Design the little-finger-side half of the frame in an electric prosthetic hand. Datum: wrist centre, Z to the fingertips, +X to the back; the halves meet at Y 0 and yours is +Y.

- Drive on X -3: motor 17 mm across, Z 13 to 37; gear unit, up to 29.4 mm square, to Z 46; head 30 mm square, to Z 65, and above it a 19 mm nose to Z 75, cut away from about Y 3 for the fingers' wheel.
- Finger shaft at X -3, Z 88: flanged bush, 12 mm outside, 7 mm long. The fingers' bevel wheel, a sector 22.5 mm in radius whose heel meets the closing stop, turns about it from Y 3 to Y 10, its screw heads reach Y 11.7, and the drive's pinion meshes with it.
- Thumb axle, 5 mm, at X -33.5, Z 68; the thumb ends at Y -0.2.
- Finger stops: faces at Z 86 (opening) and Z 80 (closing), near X 13.
- Base plate at Z 11.5: M3 screws at X ±7, Y 14.
- Other half: its M3 screws reach Y 7 at X -15, Z 28; X 9, Z 29; X -22.5, Z 53; and X 13, Z 83. Two 3 mm dowels, 8 mm long, sit half in each part at X 9, Z 22 and X -22.3, Z 45, and are pressed into yours.
- Clutch spring, 6.5 mm across, 83 N: from X 7 towards -X at Y 22.2, Z 58.15; its seat must adjust from outside. The lever it presses, pivoted at X 9, Y 12, needs a stop after 6.5°.

The drive is pushed towards -X with up to 870 N at Z 68.5, and the other way at the open stop. Stay within Y 32. We build 1,000 a year.

This half takes the drive's side force, so I mill it from 7075-T6 and anodise it. At 1,000 a year that avoids a casting die. Pockets open to the parting, and inner corners of 3.2 mm suit a 6 mm cutter.

The body is 18 mm deep with a 4.5 mm cheek at the fingers. The 870 N acts above the top of the drive's square head. The palm-side wall therefore rises as a sloping brace and runs into the cheek with a 3 mm radius. The dorsal wall is braced likewise for the reversed force at the open stop.

A post 6 mm high, left standing at X 13, offers both stop faces. The thumb's ear is 4 mm thick and starts at the parting, close to the thumb.

A lug reaches out to Y 28 for the clutch spring. It is bored 6.8 mm for the spring and tapped M8 for a set screw, and its dorsal face stops the lever. Three windows take weight out of the outer wall.

CAD program (CadQuery, mm):

```python
"""Ulnar frame."""

from math import cos, radians, sin, tan
import cadquery as cq

PLATE_Z = 5.5
PLATE_T = 6
PLATE_TOP = PLATE_Z + PLATE_T
RUN = 0.04
END_PLAY = 0.1
LEAD_IN = 0.3
REAMER_STEP = 0.02  # bought pins grip in a hole so much under size, and slip in one so much over
FINGER_PIVOT, THUMB_PIVOT = (-3, 88), (-33.5, 68)
AXLE_D = 5
ULNAR_JOURNAL_D = 10
ULNAR_BUSH, HUB_BUSH_L, HUB_BUSH_T = (ULNAR_JOURNAL_D, 12, 18), 7, 1  # bore, outside, flange
BEVEL_MODULE = 1.25
WHEEL = (36, -0.15, 0.6)
WHEEL_R = BEVEL_MODULE * WHEEL[0] / 2
MOTOR_D = 17
MOTOR_FLANGE_T, PLANET_W, OUTPUT_PLANET_W, CARRIER_T, CLAW_PLATE_T, OUTPUT_CARRIER_T, THRUST_T = 1.6, 2, 3, 2, 2, 2.5, 0.3
HEAD_AF = 30
HEAD_T = 5.5
HEAD_PCD = 34
LOCK_W = 2
BEARING = (8, 16, 5)
SHOULDER = (10, 1)
STAGE_1 = MOTOR_FLANGE_T + END_PLAY
CARRIER_1 = STAGE_1 + PLANET_W + END_PLAY
SHIFT_Z = CARRIER_1 + CARRIER_T + END_PLAY
CLAW_Z = SHIFT_Z + LOCK_W + END_PLAY
LOCK_Z = CLAW_Z + CLAW_PLATE_T + END_PLAY
HOUSING_L = LOCK_Z + LOCK_W + END_PLAY
STAGE_2 = HOUSING_L + THRUST_T + END_PLAY
CARRIER_2 = STAGE_2 + PLANET_W + END_PLAY
STAGE_3 = CARRIER_2 + CARRIER_T + END_PLAY
CARRIER_3 = STAGE_3 + OUTPUT_PLANET_W + END_PLAY
HEAD_Z = CARRIER_3 + OUTPUT_CARRIER_T + END_PLAY
APEX = HEAD_Z + BEARING[2] + SHOULDER[1] + WHEEL_R
HEAD_TOP = HEAD_Z + HEAD_T
DRIVE_X, DRIVE_Z = FINGER_PIVOT[0], FINGER_PIVOT[1] - APEX
PAWL_AT = 45
PAWL_T = 2.5
PAWL_LIFT = 6.5
PAWL_BACK = -2  # the face on which the spring bears, along X from the pivot of the pawl, the lever that the spring presses
PAWL_SPRING_Y = 22.2
ADJUSTER, ADJUSTER_THREAD, SPRING_BORE, LUG_W, LUG_BACK, LUG_END = (8, 8), 10, 6.8, 12, 28, -12  # M8 set screw
PAWL_Z, PAWL_PIVOT = HEAD_Z - END_PLAY - PAWL_T, (HEAD_PCD / 2 * cos(radians(PAWL_AT)), HEAD_PCD / 2 * sin(radians(PAWL_AT)))
SPRING_X, SPRING_Z = DRIVE_X + PAWL_PIVOT[0] + PAWL_BACK, DRIVE_Z + PAWL_Z + PAWL_T / 2
LUG_FACE = SPRING_X - (LUG_BACK - PAWL_PIVOT[1]) * tan(radians(PAWL_LIFT))  # stops the pressed pawl
FRAME_BACK, CHEEK_T, MOTOR_FLOOR, RAIL_T, EAR_T, CORNER = 18, 4.5, 10, 8, 4, 3.2
FRAME_SPINE = [(-18, 24, 5), (-10.5, PLATE_TOP, 1), (10.5, PLATE_TOP, 1), (12, 18, 5), (12, 33, 10), (14.5, 46, 10), (15, 72, 10), (16, 79, 5), (16, 87, 3), (-1, 100, 9), (-13.5, 95, 9)]
ULNAR_EDGE = [(-22, 72, 5), (-30, 75.5, 5), (-39, 71.5, 5), (-39, 62, 8), (-26, 46, 10), (-25, 40, 5), (-20, 33.5, 10)]
WALL_X, WALL_Z, WALL_LEAN, RELIEF_Y, EAR_X, RAIL_TOP, POST_FEET = -21, (46, 65), 8, 16, -28, 56.5, (23, 17)
BRACE, BRACE_COVE = [(-34, 88), (-14, WALL_Z[1])], 3  # the ulnar wall, which bears the pinion's force, rises beside the wheel's rim and runs into the cheek with a radius
DORSAL_BRACE = [(1.7, 62), (16.7, 72.5)]  # the wall opposite bears that force at the open stop, and rises likewise above the pawl's way
STOP_POST, STOP_R = (13, 83), 3
FRAME_SCREWS, FRAME_DOWELS, FOOT_GRID = [(-15, 28), (9, 29), (-22.5, 53), STOP_POST], [(9, 22), (-22.3, 45)], (14, 28)
ULNAR_WINDOWS = [(-10, 3, 22, 31), (-11, 5, 38, 49), (-6, 9, 69.5, 76.5)]  # x0, x1, z0, z1
DOWEL = (3, 8)
TAP_DEPTH = 8
CHEEK_Y, CHEEK_BOSS = FRAME_BACK - CHEEK_T, HUB_BUSH_L - HUB_BUSH_T - CHEEK_T


def across(y):
    """The XZ plane at y; its normal points to -Y."""
    return cq.Workplane("XZ", origin=(0, y, 0))


def prism(corners, depth, y=0):
    """A prism from y towards +Y, on a polygon whose corners (u, v, radius) are rounded."""
    points = [c[:2] for c in corners]
    sketch = cq.Sketch().polygon(points + points[:1])
    for u, v, radius in (c for c in corners if len(c) > 2 and c[2]):
        sketch = sketch.vertices(cq.selectors.NearestToPointSelector((u, v, 0))).fillet(radius).reset()
    return across(y).placeSketch(sketch).extrude(-depth)


def pins(points, diameter, depth):
    """Round cutters from the parting towards +Y."""
    return across(0).pushPoints(points).circle(diameter / 2).extrude(-depth)


def pocket_end(z, way):
    """One end of the drive's pocket from -X to +X: a ledge between two lobes that clear the drive's corners."""
    x0, x1 = (DRIVE_X + side * (HEAD_AF / 2 + RUN) for side in (-1, 1))
    lobe, tip = 2 * CORNER + 0.1, z + way * (CORNER + 0.6)
    return [(x0, tip, CORNER), (x0 + lobe, tip, CORNER), (x0 + lobe, z, 0.5), (x1 - lobe, z, 0.5), (x1 - lobe, tip, CORNER), (x1, tip, CORNER)]


def frame_half():
    """Outline, rooms for motor and gears, and the holes that join the frame to its neighbours."""
    (m0, m1), (post_x, post_z) = (DRIVE_X + k * (MOTOR_D / 2 + 0.5) for k in (-1, 1)), STOP_POST
    half = prism(FRAME_SPINE + ULNAR_EDGE, FRAME_BACK)
    *foot, (x1, low, _) = pocket_end(DRIVE_Z, -1)
    lobes = [(x1, low), (x1, WALL_Z[0]), (foot[0][0] + CORNER, WALL_Z[0]), (foot[0][0] + CORNER, low)]
    motor_room = [(-far, 0), (far, 0), (far, POST_FEET[1]), (m1, POST_FEET[1], 1), (m1, low), *lobes, (m0, low), (m0, POST_FEET[0], 1), (-far, POST_FEET[0])]
    half = half.cut(prism(motor_room, MOTOR_FLOOR))
    # The lock housing and the motor's flange stand on the lower ledge, and the drive head lies under the upper one
    gear_room = [*foot, (far, low), (far, WALL_Z[0]), (x1, WALL_Z[0]), *pocket_end(DRIVE_Z + HEAD_TOP + END_PLAY, 1)[::-1]]
    half = half.cut(prism(gear_room, (HEAD_AF + RUN) / 2))
    lead_in = (
        cq.Workplane("XY", origin=(DRIVE_X, 0, WALL_Z[0]))
        .rarray(HEAD_AF + 2 * RUN, 1, 2, 1)
        .polygon(4, 2 * LEAD_IN)
        .extrude(WALL_Z[1] - WALL_Z[0])
    )
    half = half.cut(lead_in)
    palm = [(BRACE[0][0], far * 2), *BRACE, *DORSAL_BRACE]  # the ulnar thumb ear stays at the parting
    link_room = [*palm, (far, palm[-1][1]), (far, post_z - STOP_R), (post_x - STOP_R, post_z - STOP_R, STOP_R - 0.1),
                 (post_x - STOP_R, post_z + STOP_R, STOP_R - 0.1), (far, post_z + STOP_R), (far, far * 2)]
    half = half.cut(prism(link_room, CHEEK_Y))
    half = half.union(across(FRAME_BACK).pushPoints([FINGER_PIVOT]).circle(ULNAR_BUSH[1] / 2 + 2).extrude(-CHEEK_BOSS))
    for x0, x1, z0, z1 in ULNAR_WINDOWS:
        half = half.cut(prism([(x, z, CORNER) for x, z in ((x0, z0), (x1, z0), (x1, z1), (x0, z1))], FRAME_BACK))
    foot_holes = (
        cq.Workplane("XY", origin=(0, FOOT_GRID[1] / 2, PLATE_TOP))
        .rarray(FOOT_GRID[0], 1, 2, 1)
        .circle(1.5)
        .extrude(TAP_DEPTH)
    )
    return (
        half.cut(pins([FINGER_PIVOT], ULNAR_BUSH[1], LUG_BACK))
        .cut(pins([THUMB_PIVOT], AXLE_D, LUG_BACK))
        .cut(pins(FRAME_DOWELS, DOWEL[0] - REAMER_STEP, DOWEL[1] / 2 + 1))
        .cut(foot_holes)
    )


def brace_foot(brace):
    """The line in which a wall of the ulnar half meets the cheek."""
    return cq.Edge.makeLine(*(cq.Vector(x, CHEEK_Y, z) for x, z in brace))


far, low, high = 60, SPRING_Z - CORNER - 0.8, SPRING_Z + CORNER - 0.7
frame = frame_half()
for brace in (BRACE, DORSAL_BRACE):
    line = brace_foot(brace)
    edge = min(frame.edges().vals(), key=lambda e: line.distance(cq.Vertex.makeVertex(*e.Center().toTuple())))
    frame = frame.newObject([edge]).fillet(BRACE_COVE)
frame = frame.cut(pins(FRAME_SCREWS, 3, TAP_DEPTH + 1))

# The back falls towards the hollow of the palm, and the wall thickens towards its top
steps = [(RELIEF_Y, WALL_X, WALL_Z[1], WALL_LEAN), (CHEEK_Y, WALL_X, WALL_Z[1], 0), (RAIL_T, WALL_X, RAIL_TOP, -WALL_LEAN), (EAR_T, EAR_X, RAIL_TOP, 0)]
for level, x, knee, lean in steps:
    hollow = [(-far, 0), (x, 0), (x, knee), (x + far * tan(radians(lean)), knee + far), (-far, knee + far)]
    frame = frame.cut(prism(hollow, FRAME_BACK, level))
pawl_way = [(LUG_FACE + 0.2, low, CORNER), (far, low), (far, high), (LUG_FACE + 0.2, high, CORNER)]
frame = frame.cut(prism(pawl_way, FRAME_BACK))

# lug for the pawl's spring and its adjuster
lug = (
    cq.Workplane("XZ", origin=((LUG_END + LUG_FACE) / 2, FRAME_BACK, SPRING_Z))
    .rect(LUG_FACE - LUG_END, LUG_W)
    .extrude(FRAME_BACK - LUG_BACK)
    .edges("|Y")
    .fillet(1)
    .faces("<X")
    .workplane(origin=(LUG_END, PAWL_SPRING_Y, SPRING_Z))
    .cboreHole(SPRING_BORE, ADJUSTER[0], ADJUSTER_THREAD)
)
frame = frame.union(lug)

result = frame
```
